Holds a propeller on a drone's motor, at the very front of the pod in cruise.

- Motor shaft: M5 × 0.8, standing 15 mm above the seat that the propeller rests on.
- Propeller: nylon hub, 8 mm high and 11 mm across, driven only by friction between hub and seat.
- It turns anticlockwise seen from the nut's side, at up to 13,000 rpm and 0.15 N·m, with 8.7 N of thrust.
- Propellers are changed in the field with something that fits in a pocket. The nut must not mark the hub or catch on gloves and bags.
- Run-out matters at that speed, since nothing will be balanced afterwards.
- Rain and salt air.
- Two per aircraft: 200 a year.

With this direction of rotation the propeller's drag tends to tighten an ordinary right-hand thread, so M5 × 0.8 stays right-hand.

Friction sets the clamping force: 0.15 N·m at a mean radius of 4 mm and a coefficient of 0.2 needs about 190 N, which is easy for M5. A 12.5 mm flange covers the whole 11 mm hub, so the nylon is pressed evenly. The hub leaves 7 mm of shaft, all of it in thread, and the thread is 9.5 mm deep so that the shaft never bottoms before the hub is tight.

At 13,000 rpm the part should be round about its thread. I turn it from 6061 bar, thread and outside together, and leave it bare, since 6061 stands salt air well. Above the flange a 10.5 mm body closes in a smooth bullet, 19.5 mm high, with nothing to snag. A 2 mm cross hole, 4.5 mm below the tip and clear of the thread's bore, takes a pin or a 1.5 mm hex key as a tommy bar.

CAD program (build123d, mm):

```python
"""Front nut."""

import math
from build123d import *

FRONT_NUT = (5, 0.8, 12.5, 3, 10.5, 19.5, 5)
NUT_THREAD, NUT_HOLE, TOMMY_D, TOMMY_DOWN = 9.5, 11.5, 2, 4.5


def sin(angle):
    return math.sin(math.radians(angle))


def cos(angle):
    return math.cos(math.radians(angle))


FOOT = (Align.CENTER, Align.CENTER, Align.MIN)


def rod(plane, d, z0, z1):
    return Solid.make_cylinder(d / 2, z1 - z0, plane.offset(z0))


def nut_outline(nut):
    """Half of a bullet nut as (radius, height): corners of the flange, then the flank's and the tip's arcs by their ends and radii."""
    _, _, flange, rim, body, height, tip = nut
    flank = ((height - tip / 2 - rim - 3) ** 2 + (body / 2 - tip / 2) ** 2) / (body - tip) + tip / 2
    a = math.degrees(math.asin((height - tip / 2 - rim - 3) / (flank - tip / 2)))
    return [(flange / 2, 0), (flange / 2, rim - 0.5), (flange / 2 - 0.5, rim), (body / 2, rim), (body / 2, rim + 3)], [((tip / 2 * cos(a), height - tip / 2 + tip / 2 * sin(a)), flank), ((0, height), tip / 2)]


nut = FRONT_NUT

(corners, arcs), (thread, pitch, *_, height, _) = nut_outline(nut), nut
with BuildPart() as part:
    with BuildSketch(Plane.XZ):
        with BuildLine():
            line = Polyline((0, height), (0, 0), *corners)
            for end, radius in arcs:
                line = RadiusArc(line @ 1, end, -radius)
        make_face()
    revolve()
    Cylinder(thread / 2, NUT_THREAD, align=FOOT, mode=Mode.SUBTRACT)
    Cylinder((thread - pitch) / 2, NUT_HOLE, align=FOOT, mode=Mode.SUBTRACT)
    add(rod(Plane((0, 0, height - TOMMY_DOWN), z_dir=(1, 0, 0)), TOMMY_D, -10, 10), mode=Mode.SUBTRACT)  # for a tommy bar

result = part.part
```
